The handle shaft of our disconnector drives two links, each held in a fork on the shaft. This part is one cheek of such a fork, so a switch has four and a year takes 20,000.

From the shaft's axis: the shaft is 12 mm in diameter, of C45 steel, and lies 33 mm off the mounting panel. The link's 6 mm pin sits at 25 mm radius and at one point of the travel faces the panel directly. The link is 2.5 mm thick and turns between the cheeks, whose inner faces are 3.2 mm apart. Live plates begin 15 mm from the link's middle plane and need 8 mm of air; the pin's head and clip must fit in what is left.

The joint to the shaft must never slip. With a pole jammed and 250 N on the handle, each cheek takes 1,305 N at the pin.

A welded joint cannot slip or work loose, so the cheek is S235, which welds readily. The shaft's C45 does not: it hardens beside the bead and can crack there, so the shaft must be preheated to about 200 °C and left to cool slowly after welding. The cheek is blanked flat from 2.5 mm plate and zinc plated together with the shaft after welding.

The outline is a tapered strap, wide where the moment is. Beside the shaft's hole it is 18.5 mm wide, and the worst load bends it with 1,305 N x 19 mm / 143 mm³ = 173 MPa, below the 235 MPa yield.

The hub has a 10 mm radius round a 12.1 mm hole. The hole slides over the shaft, and the 4 mm rim gives the weld bead a place on the outer face, clear of the link.

The pin end has a 6.5 mm radius round a 6.2 mm hole. It leaves 3.4 mm of steel round the pin and passes the panel at 33 − 25 − 6.5 = 1.5 mm. In thickness the fork takes 4.1 mm each side of the link's middle, which leaves 2.9 mm for the pin's ends.

The part in build123d (millimetres):

```python
"""Crank."""

from math import acos, tan
from build123d import *

SHAFT_D = 12
CRANK_R = 25
CRANK_T = 2.5
CRANK_HUB = 10
CRANK_EYE = 6.5
PIN_HOLE = 6.2
SEAT_HOLE = SHAFT_D + 0.1  # slides over the shaft


def outline(corners, holes=()):
    """A flat shape from its rounded corners and its holes (u, v, diameter)."""
    with BuildSketch() as flat:
        Polygon(*[c[:2] for c in corners], align=None)
        for u, v, r in corners:
            if r:
                fillet(flat.vertices().sort_by_distance((u, v, 0))[0], r)
        for u, v, d in holes:
            with Locations((u, v)):
                Circle(d / 2, mode=Mode.SUBTRACT)
    return flat.sketch


def strap(length, r0, r1):
    """Corners of a tapered strap with round ends about u = 0 and u = length."""
    a = acos((r0 - r1) / length)
    v0, v1 = r0 / tan(a / 2), r1 * tan(a / 2)
    return [(-r0, -v0, r0 - 0.1), (length + r1, -v1, r1 - 0.1), (length + r1, v1, r1 - 0.1), (-r0, v0, r0 - 0.1)]


CRANK = strap(CRANK_R, CRANK_HUB, CRANK_EYE)
CRANK_HOLES = [(0, 0, SEAT_HOLE), (CRANK_R, 0, PIN_HOLE)]
corners = CRANK
holes = CRANK_HOLES
thickness = CRANK_T

shape = outline(corners, holes)
with BuildPart() as piece:
    extrude(shape, thickness / 2, both=True)

result = piece.part
```
